- Holds a camera and plugs into a toy quadcopter's nose; 100,000 a year.
- Datum: middle of the frame's seam, nose at -y, z up, mm.
- Camera: board 20 x 10.4 x 1, back at y = -35.5, lens axis at z = -6.45, barrel 6.6 across to y = -47.9. Its socket, 10.2 wide, reaches back to y = -30.5.
- Frame: front at y = -34. Behind it, rails 6.5 either side of the middle lean out 3 degrees upward from a floor at z = -14.1, with 0.3 root radii, and guide socket to pins, whose tips are at y = -34. The 0.9 mm floor has a window 7.8 wide, y = -31.9 to -29.3.
- A 1 mm lid closes the case; its underside is at z = -1.15.
- Room under the nose: half width 13.4 at y = -50, 17 at y = -34.
- Held until released by one finger, at most 10 N.
- An infrared sensor nearby must see no reflection.

This is a tray that opens upward, so camera and lid go in from above. I mould it in ABS, which makes a good spring, filled with carbon black to swallow the infrared. Only the lens opening, about 5.5 mm across, needs a slide in the mould.

The walls are 1 mm and taper with the nose. Two grooved ribs take the camera's board, so the push of the pins goes into the case. Behind, two cheeks run between the frame's rails with 0.15 mm a side. Their pointed ends reach y = -27.3 at the foot and -26.6 at the top, and enter the rails before the socket meets its pins. Their lower edges are chamfered past the root radii.

The latch is a tongue in the floor, 14.9 mm long, 7 wide and 1.3 thick, with a 0.8 mm barb that drops into the frame's window. A button ahead of the frame lifts it. The limit of 10 N sets the thickness: at 1.4 mm, a press on the button's front edge would need nearly 11 N to free the barb. The force goes with the cube of the thickness, so at 1.3 mm it is 11 x (1.3 / 1.4)³ = 8.8 N at the front edge, and about 6.4 N at the button's middle, 8.2 mm from the root.

The model, in build123d:

```python
"""Camera case."""

import math
from build123d import *

WALL = 0.9
SKIN = 1.0
DRAFT = math.tan(math.radians(1))
ROOT = 0.3
FRAME_FRONT = -34
NOSE_Y = -50
TUB_DEPTH = 15
FLOOR = WALL - TUB_DEPTH
PIN_PITCH = 2.54
STRIP_L = 5
MODULE_Z = FLOOR + 0.05
GUIDE_GAP, GUIDE_LEAD = 0.15, 0.6  # play and lead-in of the rails that bring each socket to its pins
CAMERA_PORT_Y, CAMERA_NECK_HALF, CAMERA_TAIL, CAMERA_TOP = -30.5, 6.5, -27.3, -GUIDE_GAP
CAMERA_LATCH, CAMERA_CATCH, CAMERA_LATCH_HALF, CAMERA_LATCH_T = (-44.5, -29.6), -31.8, 3.5, 1.3
BARB = 0.8
BUTTON_PROUD = 0.7
CAMERA_PLAN = [(12.4, NOSE_Y + 0.6, 4), (15.8, FRAME_FRONT - 0.2, 0)]
CAMERA_BOARD, LENS_Z = (20, 1, 10.4), -6.45


def both_sides(corners, across="y"):
    """Corners of a symmetric plan from those of one half, mirrored in y or in x."""
    return [*((x, -y, r) if across == "y" else (-x, y, r) for x, y, r in corners), *reversed(corners)]


def oblong(x0, x1, y0, y1, r=0):
    return [(x0, y0, r), (x1, y0, r), (x1, y1, r), (x0, y1, r)]


def outline(corners, z=0, inset=0):
    """A closed wire of lines and tangent arcs round corners (x, y, radius), at height z, moved inward by inset."""
    if sum(a[0] * b[1] - a[1] * b[0] for a, b in zip(corners, corners[1:] + corners[:1])) < 0:
        corners = corners[::-1]
    points, bends = [Vector(x, y, z) for x, y, _ in corners], []
    for k, point in enumerate(points):
        enter, leave = (point - points[k - 1]).normalized(), (points[(k + 1) % len(points)] - point).normalized()
        turn = math.atan2(enter.cross(leave).Z, enter.dot(leave))
        inward = Vector(0, 0, 1).cross(enter + leave).normalized()
        point += inward * (inset / math.cos(turn / 2))
        r = max(corners[k][2] - math.copysign(1, turn) * inset, 0.2) if corners[k][2] else 0
        run = r * abs(math.tan(turn / 2))
        bends.append((point - enter * run, point + inward * math.copysign(r / math.cos(turn / 2) - r, turn), point + leave * run, r))
    edges = []
    for k, (start, middle, end, r) in enumerate(bends):
        edges.append(Edge.make_line(bends[k - 1][2], start))
        if r:
            edges.append(Edge.make_three_point_arc(start, middle, end))
    return Wire(edges)


def stack(corners, *levels):
    """A solid on one plan, through levels of (height, inset)."""
    return Solid.make_loft([outline(corners, z, inset) for z, inset in levels], ruled=True)


def prism(corners, z0, z1, inset=0):
    return Solid.extrude(Face(outline(corners, z0, inset)), (0, 0, z1 - z0))


def profile(corners, plane, start, end):
    """A solid on a side view of corners (u, v) in this plane, from start to end across it."""
    face = Face(Wire.make_polygon([plane.from_local_coords((u, v, start)) for u, v in corners]))
    return Solid.extrude(face, plane.z_dir * (end - start))


def rib(x0, x1, y0, y1, tip, root, r=0):
    """A drafted rib or pad, of these sizes at its tip."""
    return stack(oblong(x0, x1, y0, y1, r), (tip, 0), (root, -0.7 * DRAFT * abs(root - tip)))


def pair(shape):
    return [shape, shape.mirror(Plane.YZ)]


def notch(half, y0, y1, sill, top=1):
    """An opening that runs from its sill up through a wall's rim, with draft for the steel that forms it."""
    return stack(oblong(-half, half, y0, y1), (sill, 0), (top, -3 * DRAFT * (top - sill)))


def latch_barb(catch, ramp_to, x0, x1):
    """A barb under a spring arm: a square catch face, a land, and a ramp that leads it in."""
    land = math.copysign(0.5, ramp_to - catch)
    return profile([(catch, MODULE_Z), (catch, MODULE_Z - BARB), (catch + land, MODULE_Z - BARB), (ramp_to, MODULE_Z)], Plane.YZ, x0, x1)


def camera_body(wall, top):
    """The camera's case, tapered as the nose above it; with a wall, the room inside it."""
    plan = both_sides([CAMERA_PLAN[0], (CAMERA_PLAN[1][0] + 1.8, CAMERA_PLAN[1][1] + 8, 0)], "x")
    body = stack(plan, (MODULE_Z + wall, 2.2 + 0.6 * wall), (-10 + 0.25 * wall, 0.2 + wall), (top, wall))
    return body & rib(-20, 20, -60, CAMERA_PLAN[1][1] - 1.2 * wall - 0.17, MODULE_Z - 1, 1)


def camera_neck(z0, z1):
    """Two cheeks behind the case, with pointed ends that enter the frame's rails 3 mm before the socket meets its pins."""
    half = CAMERA_NECK_HALF - GUIDE_GAP
    plan = both_sides([(half, FRAME_FRONT - 0.6, 0), (half, CAMERA_TAIL - 1.5, 0), (half - GUIDE_LEAD, CAMERA_TAIL, 0)], "x")
    return stack(plan, *((z, -3 * DRAFT * (min(z, CAMERA_TOP - SKIN) - MODULE_Z)) for z in (z0, z1)))


def camera_socket_notch():
    return notch(2 * PIN_PITCH, FRAME_FRONT - 1.6, CAMERA_TAIL + 1, MODULE_Z + SKIN)


def lens_opening(length):
    return Solid.make_cone(2.7, 2.7 + 0.08 * length, length, Plane((0, NOSE_Y + 2.5, LENS_Z), z_dir=(0, -1, 0)))


(root, tip), half, back = CAMERA_LATCH, CAMERA_LATCH_HALF, CAMERA_PORT_Y - STRIP_L
with BuildPart() as case:
    add(camera_body(0, CAMERA_TOP - SKIN))
    add(camera_body(SKIN, 0), mode=Mode.SUBTRACT)
    add(pair(rib(CAMERA_BOARD[0] / 2 - 1.2, CAMERA_BOARD[0] / 2 + 1, back - CAMERA_BOARD[1] - 1.3, back + 0.3, -3, MODULE_Z + 0.5)))
    add(camera_neck(MODULE_Z, CAMERA_TOP - SKIN))
    add(profile([(CAMERA_TAIL - 1.5, MODULE_Z), (CAMERA_TAIL + 0.5, MODULE_Z), (CAMERA_TAIL + 0.5, MODULE_Z + 0.9)], Plane.YZ, -8, 8), mode=Mode.SUBTRACT)
    edge = CAMERA_NECK_HALF - GUIDE_GAP  # chamfered to clear the radius at the root of the frame's rails
    add(pair(profile([(edge - ROOT, MODULE_Z), (edge + ROOT, MODULE_Z), (edge + ROOT, MODULE_Z + 2 * ROOT)], Plane.XZ, -CAMERA_TAIL, -FRAME_FRONT)), mode=Mode.SUBTRACT)
    add(camera_socket_notch(), mode=Mode.SUBTRACT)
    add(rib(-CAMERA_BOARD[0] / 2 - 0.1, CAMERA_BOARD[0] / 2 + 0.1, back - CAMERA_BOARD[1] - 0.05, back + 0.02, LENS_Z - CAMERA_BOARD[2] / 2, 0), mode=Mode.SUBTRACT)
    add(lens_opening(3), mode=Mode.SUBTRACT)
    # The spring arm in the floor, with its barb and its button
    add(prism(oblong(-half - 1, half + 1, root, CAMERA_TAIL + 1), MODULE_Z, MODULE_Z + SKIN), mode=Mode.SUBTRACT)
    add(prism(oblong(-half, half, root - 2.5, tip), MODULE_Z, MODULE_Z + CAMERA_LATCH_T))
    add([latch_barb(CAMERA_CATCH, tip, 0.3 - half, half - 0.3), stack(oblong(-3, 3, FRAME_FRONT - 4, FRAME_FRONT - 0.6, 1), (MODULE_Z, 0), (MODULE_Z - BUTTON_PROUD, 0.4))])

result = case.part
```
